- An operator lifts a sprung wire-feed finger by hand to free the wire. This part joins the finger to the hand grip.
- Datum: the finger's pivot axis.
- Finger: a flat seat 23 mm from the pivot, 18 mm along the wire and 9.8 mm across it, with an M6 thread 11 mm deep on the lever's axis.
- Grip: 71 mm long, with an M8 thread 22 mm deep and a flat end 12 mm across. It must begin at least 55 mm from the pivot, so that the hand stays off the wire.
- Load: the spring resists with about 2.1 N·m about the pivot; allow 2.5 N·m.
- The whole finger rides on a carriage that shakes it along the wire with 184 m/s², so mass costs grip on the wire.
- Light oil; 120 a year.

Turned in one piece, the lever is a stem with a thread at each end: M6 × 10 mm for the finger and M8 × 20 mm for the grip. Both have a relief under the shoulder, so the stem seats squarely.

The stem is 39 mm long, which starts the grip 62 mm from the pivot. It is 9.6 mm thick, just enough for a shoulder outside the M8 thread, and the whole lever weighs about 32 g.

The weak place is the M6 relief, 4.6 mm across. A hand at the grip's middle, 97.5 mm from the pivot, pulls with 2.5 / 0.0975 = 26 N. That acts 74.5 mm from the relief and bends it with 1.9 N·m, or 200 N/mm². Mild steel would be near its limit there, so I use 42CrMo4, blackened.

CAD program (build123d, mm):

```python
"""Release lever. The origin lies on the finger's seat, 23 mm from the pivot axis, and z runs toward the grip."""

from build123d import *

PITCH = {3: 0.5, 4: 0.7, 5: 0.8, 6: 1, 8: 1.25, 10: 1.5, 12: 1.75, 16: 2}
STEM_L = 39
GRIP_STUD = 20
X, Y, Z = Vector(1, 0, 0), Vector(0, 1, 0), Vector(0, 0, 1)
ADD = Mode.ADD


def outline(corners, plane=Plane.XY):
    """A polygon; a third number rounds its corner."""
    with BuildSketch(plane) as sketch:
        Polygon(*[c[:2] for c in corners], align=None)
        for u, v, r in (c for c in corners if len(c) > 2 and c[2]):
            fillet(sketch.vertices().sort_by_distance((u, v, 0))[0], r)
    return sketch.sketch


def turned(profile, mode=ADD, axis=Z):
    """A profile of (radius, length) turned about an axis through the origin."""
    plane = Plane.YX if axis == X else Plane.XY if axis == Y else Plane.XZ
    revolve(outline(profile, plane), Axis((0, 0, 0), axis), mode=mode)


def stud(d, length):
    """A turned thread, with its relief under the shoulder."""
    pitch = PITCH[d]
    root = d / 2 - 0.7 * pitch
    return [(0, -length), (root, -length), (d / 2, 0.7 * pitch - length), (d / 2, -2 * pitch), (root, -2 * pitch), (root, 0)]


with BuildPart() as lever:
    turned([*stud(6, 10), (4.8, 0), (4.8, STEM_L), *((r, STEM_L - z) for r, z in stud(8, GRIP_STUD)[::-1])])

result = lever.part
```
